Please design the shaft that holds a motor's bell in its bearings. Zero is the rear face of the bell's end plate; count forwards.

The plate's bore is 10 mm H7, from 0 to 13 mm. Behind it a cone closes the space, 18 mm wide, with its floor at -1.7 mm. The rear bearing's inner ring, 8 mm bore and 10.6 mm outside, starts at 14 mm; the front one ends at 84 mm. Between them the fixed tube has an 8.6 mm bore. A 0.5 mm washer follows, then a collar with an 8 mm bore from 84.5 to 92.5 mm, whose M4 set screw sits at 88.5 mm.

Drive torque goes from bell to propeller without passing through the shaft. Thrust does pass through it: up to 115 N, either way. The rotor must pull out for new bearings. It runs wet, in salt water, at 3,000 rpm. 150 a year.

Running wet in salt water calls for stainless steel, so the shaft is turned from 316, with journal and seat ground.

The seat is 10.03 mm across, a press fit in the plate. It runs on to 14 mm, so its shoulder stands 1 mm clear of the plate and pushes on the inner ring alone when the boat goes ahead. Going astern, the plate pulls on a head 12 mm across and 1.5 mm thick. The head lies 0.2 mm from the cone's floor, so the shaft cannot creep out backwards if the press fit slips.

A relief 1 mm wide and 7.8 mm across separates the two ground diameters and lets the ring sit flat. The 8 mm journal slides out of the bearings. A flat 0.5 mm deep and 6 mm long takes the set screw, so its mark does not raise a burr on the round. The tip, at 93 mm, has a 0.8 mm lead-in.

The part in CadQuery (millimetres):

```python
"""Shaft."""

import cadquery as cq

EDGE_BREAK = 0.3
WASHER_T = 0.5
BASE_T, RUNNING_GAP = 9.5, 0.5
PILOT_H = 2
TUBE_END = 68
BEARING_BORE = 8
CAN_L = 59
RIM_T = 9
LAND_H = 1
CONE_PILOT_L = 3
PLATE_BORE = 10  # H7
SHAFT_D, SHAFT_SEAT_D = BEARING_BORE, PLATE_BORE + 0.03  # s6
SHAFT_HEAD_D, SHAFT_HEAD_T = 12, 1.5
SHAFT_RELIEF_D, SHAFT_RELIEF_W, SHAFT_LEAD_IN = 7.8, 1, 0.8
SHAFT_FLAT, SHAFT_FLAT_L = 3.5, 6
SHIM_T = 0.5
COLLAR_W = 8
CONE_L = 41.5
PROP_NUT_L = 7.5
HUB_L = 32
Z_HUB = PROP_NUT_L + WASHER_T + HUB_L
Z_CONE = Z_HUB + CONE_L
Z_CAN = Z_CONE + LAND_H + RIM_T
Z_BASE = Z_CAN + CAN_L + RUNNING_GAP + BASE_T
Z_SHAFT = Z_CONE - CONE_PILOT_L
Z_REAR_BEARING = Z_BASE - TUBE_END
Z_COLLAR = Z_BASE + PILOT_H + SHIM_T
SHAFT_SEAT_L = Z_REAR_BEARING - Z_SHAFT
SHAFT_L = Z_COLLAR + COLLAR_W + SHIM_T - Z_SHAFT
SHAFT_FLAT_AT = Z_COLLAR + COLLAR_W / 2 - Z_SHAFT

flat = cq.Workplane("XY").box(SHAFT_D, SHAFT_D, SHAFT_FLAT_L, centered=(False, True, True)).translate((SHAFT_FLAT, 0, SHAFT_FLAT_AT))

shaft = (
    cq.Workplane("XY")
    .circle(SHAFT_SEAT_D / 2)
    .extrude(SHAFT_SEAT_L)
    .faces(">Z")
    .edges()
    .chamfer(EDGE_BREAK)
    .faces(">Z")
    .workplane()
    .circle(SHAFT_RELIEF_D / 2)
    .extrude(SHAFT_RELIEF_W)
    .faces(">Z")
    .workplane()
    .circle(SHAFT_D / 2)
    .extrude(SHAFT_L - SHAFT_SEAT_L - SHAFT_RELIEF_W)
    .faces(">Z")
    .edges()
    .chamfer(SHAFT_LEAD_IN)
    .faces("<Z")
    .workplane()
    .circle(SHAFT_HEAD_D / 2)
    .extrude(SHAFT_HEAD_T)
    .cut(flat)
)

result = shaft
```
